- Leads the current from the first or last cell of a battery module to a bolted joint.
- Datum: centre of an aluminium cell pole, 16 across, flat on top. The part is laser welded to it, and the welder needs to see the pole's centre.
- Bolted joint: an M8 brass insert with a 16 diameter flange, 30.2 from the pole's centre and level with its top. A copper cable lug or a copper fuse blade lies on top; tightened to 12 N m.
- 50 A continuous, at no more than 2.3 A/mm².
- Sealed, dry housing, up to about 60 °C.
- Needed: 200,000 a year.

One end is welded to aluminium and the other is bolted between brass and copper. Aluminium 1350 suits the weld, but bare aluminium grows an oxide film that spoils a bolted contact, so the part is nickel plated. The welded end has to be masked to keep nickel out of the weld.

Pole and insert are level, so a flat piece will do: 52.2 x 24 x 1.52 mm, punched with both holes in one stroke. The 9 mm bolt hole sets the width. Beside it, 15 x 1.52 = 22.8 mm² remain, and 50 A makes 2.2 A/mm², just inside the limit. The other hole is 4 mm and shows the welder the pole.

Both ends run 11 mm past their centres, so the 16 mm pole and the 16 mm flange are fully covered. The corners have a 3 mm radius.

The model, in build123d:

```python
"""End terminal. The origin is the centre of the bolt hole, on the underside; the pole's centre lies at x = 30.2."""

from build123d import *

THICK = 1.52
CLEAR = {3: 3.4, 4: 4.5, 5: 5.5, 6: 6.6, 8: 9}  # clearance holes by thread
CELL_T = 32
ROW_CELLS = 8
SPACER_GAP = 2
INSULATOR_T = 1.2
CELL_PITCH = CELL_T + SPACER_GAP
CELL_XS = [(k - (ROW_CELLS - 1) / 2) * CELL_PITCH for k in range(ROW_CELLS)]
STACK_X = CELL_XS[-1] + CELL_T / 2
END_PLATE_T = 26
END_PLATE_X = STACK_X + INSULATOR_T
LINK_W = 24
LINK_END = 11
SIGHT_HOLE = 4
TERMINAL_X = -END_PLATE_X - END_PLATE_T / 2


def block(length, width, r, z0, z1, draft=0, at=(0, 0)):
    """A rounded block that has its full size at z0 and narrows by the draft toward z1."""
    with BuildPart() as part:
        with BuildSketch(Plane((*at, z0), x_dir=(1, 0, 0), z_dir=(0, 0, z1 - z0))):
            RectangleRounded(length, width, r) if r else Rectangle(length, width)
        extrude(amount=abs(z1 - z0), taper=draft)
    return part.part


def holes(d, points, plane=Plane.XY, reach=10):
    """Punches through a sheet that lies on the plane."""
    with BuildPart() as part:
        with BuildSketch(plane):
            with Locations(*points):
                Circle(d / 2)
        extrude(amount=reach, both=True)
    return part.part


def cut(*tools):
    add(tools, mode=Mode.SUBTRACT)


span = CELL_XS[0] - TERMINAL_X
with BuildPart() as part:
    add(block(span + 2 * LINK_END, LINK_W, 3, 0, THICK, at=(span / 2, 0)))
    cut(holes(CLEAR[8], [(0, 0)]), holes(SIGHT_HOLE, [(span, 0)]))

result = part.part
```
